A robot's face needs one dark part that rims both eyes and hides a camera between them. Taking the camera's axis and the face shell's inner seat as datum, with forward positive, the eyes lie 32 mm to either side; the shell has round openings of 43 and 34.4 mm and a slot joining them, and smoked domes with 1.2 mm flanges, 40 and 30 mm across, are put in from behind and pressed forward by caps. The camera's 6.95 mm barrel ends at 3.5 mm and sees 102° x 67°, and its board, whose front is at -4.8 mm, has a free hole for a 2 mm screw 10.5 mm toward the smaller eye, by which it should be tied to this part, and the holder behind the board takes the screw's thread; people touch the face, and 10,000 robots are built a year.

Rims and bridge are one moulding, which fixes the eyes and the camera's window to each other. Flanges 1.5 mm thick bear on the shell's seat from inside, so the frame can't be pulled out. They stop short of the bridge.

The rims are 42.6 and 34 mm across and stand 6.5 mm forward. Their bores of 37 and 28 mm leave a step that each dome's flange rests against. Beside the large dome the wall is only about 1.1 mm, so the material is black polycarbonate, which takes knocks better than ABS.

The bridge is 7.5 mm high and 3 mm thick. The shell's designer is asked for a slot 8 mm high, which leaves it 0.25 mm above and below. Its window is 8.6 x 4.8 mm in front and narrows inward at 30°. That front edge is 2 mm ahead of the barrel and leaves the view clear. A recess behind gives the barrel 0.3 mm at either side. At 7.55 mm across it is slightly wider than the bridge is high, so it is cut straight through from top to bottom, and beside the window only two bars are left, 1.7 mm deep and 1.35 mm high in front, 2.3 mm behind. People touch the face, and a thumb's 50 N on the middle of the bridge brings these bars to about 50 MPa; polycarbonate yields near 60 MPa. That sets the bridge's height: at 6 mm the bars would be only 0.6 mm high in front and see roughly 80 MPa.

A hollow post reaches back to the camera's board. Its screw comes from the front, with the head sunk in the bridge.

The model, in CadQuery:

```python
"""Eye frame. z runs forward along the camera's axis, and the face shell's seat is at z = 39.5, not 0."""

import cadquery as cq

DRAFT = 0.6
SMALL, MEDIUM, LARGE = 2, 2.5, 2.9  # tapping screws
CLEAR = {SMALL: 2.2, MEDIUM: 2.8, LARGE: 3.2}
BOSS = {SMALL: 4.2, MEDIUM: 5.2, LARGE: 6.0}
EYE_X = 32
LARGE_EYE, SMALL_EYE = (42.6, 37, 40, 6.5), (34, 28, 30, 5)  # rim, bore, dome, the dome's rise
EYES = ((-EYE_X, LARGE_EYE), (EYE_X, SMALL_EYE))
RIM_FRONT = 46
DOME_SEAT = 43.2
COLLAR_Z = 39.5
BRIDGE_H, BRIDGE_BACK, BRIDGE_FRONT, BRIDGE_SEAT = 7.5, 42, 45, 43.3  # the height leaves sound bars above and below the window
WINDOW, WINDOW_FLARE = (8.6, 4.8), 30  # passes the camera's 102 x 67 degrees
CAMERA = (25, 23.8, 1.1)
CAMERA_Z = 33.6
CAMERA_BARREL = 6.95
CAMERA_HIGH = 9.4
BARREL_PLAY = 0.3
CAMERA_HOLES = [(-10.5, 0), (-10.5, 12.5), (10.5, 12.5), (10.5, 0)]  # the last screw goes through the bridge, and its head shows


def pin(d, z0, z1, at):
    """A straight hole, or a round body, at a point."""
    return cq.Workplane("XY").workplane(offset=z0).center(*at).circle(d / 2).extrude(z1 - z0)


def block(length, width, z0, z1):
    """A block centred on the camera's axis."""
    return cq.Workplane("XY").workplane(offset=z0).rect(length, width).extrude(z1 - z0)


def turned(x, *points):
    """A ring or disc of that (radius, height) section about the eye's axis."""
    return cq.Workplane("XZ", origin=(x, 0, 0)).polyline(points).close().revolve(360, (0, 0, 0), (0, 1, 0))


LENS_CLEAR = CAMERA_Z + CAMERA_HIGH + BARREL_PLAY


def make_bridge():
    """The bar between the eyes, flowing into their rims."""
    bridge = block(2 * EYE_X, BRIDGE_H, BRIDGE_BACK, BRIDGE_FRONT)
    for x, eye in EYES:
        bridge = bridge.union(pin(eye[0] - 0.4, BRIDGE_BACK, BRIDGE_FRONT, (x, 0)))
    bridge = bridge.edges("|Z").filter(lambda e: abs(abs(e.Center().y) - BRIDGE_H / 2) < 0.01).fillet(2)
    for x, eye in EYES:
        bridge = bridge.cut(pin(eye[0] - 1.6, BRIDGE_BACK, BRIDGE_FRONT, (x, 0)))
    return bridge.intersect(block(2 * EYE_X - 20, 3 * BRIDGE_H, BRIDGE_BACK, BRIDGE_FRONT))


flange = COLLAR_Z - 1.5
frame = cq.Workplane("XY")
for x, (rim, bore, dome, rise) in EYES:
    r, b, seat = rim / 2, bore / 2, dome / 2 + 0.15
    frame = frame.add(
        turned(x, (r + 1.6, flange), (r + 1.6, COLLAR_Z), (r, COLLAR_Z), (r - 0.1, RIM_FRONT - 0.5), (r - 0.6, RIM_FRONT), (b + 0.6, RIM_FRONT),
               (b, RIM_FRONT - 0.8), (b, DOME_SEAT), (seat, DOME_SEAT), (seat + 0.08, flange))
    )
frame = frame.combine()
frame = frame.cut(block(2 * EYE_X, 12, flange, COLLAR_Z))  # the flanges stop short of the bridge
frame = frame.union(make_bridge())

room = CAMERA_BARREL / 2 + BARREL_PLAY
frame = frame.cut(block(2 * room, 2 * BRIDGE_H, BRIDGE_BACK, LENS_CLEAR))  # the barrel's recess, straight through from top to bottom

# the camera's window
window = (
    cq.Workplane("XY")
    .workplane(offset=BRIDGE_FRONT)
    .placeSketch(cq.Sketch().rect(*WINDOW).vertices().fillet(1.2))
    .extrude(LENS_CLEAR - BRIDGE_FRONT, taper=WINDOW_FLARE)
)
frame = frame.cut(window)

# the screw beside it ties the camera to the bridge
screw = CAMERA_HOLES[-1]
boss_tip = CAMERA_Z + CAMERA[2]
boss = (
    cq.Workplane("XY")
    .workplane(offset=boss_tip)
    .center(*screw)
    .circle((BOSS[SMALL] + 0.2) / 2)
    .extrude(BRIDGE_BACK - boss_tip, taper=-DRAFT)
)
frame = (
    frame.union(boss)
    .cut(pin(BOSS[SMALL] - 0.2, BRIDGE_SEAT, BRIDGE_FRONT, screw))
    .cut(pin(CLEAR[SMALL], CAMERA_Z, BRIDGE_SEAT, screw))
)

result = frame
```
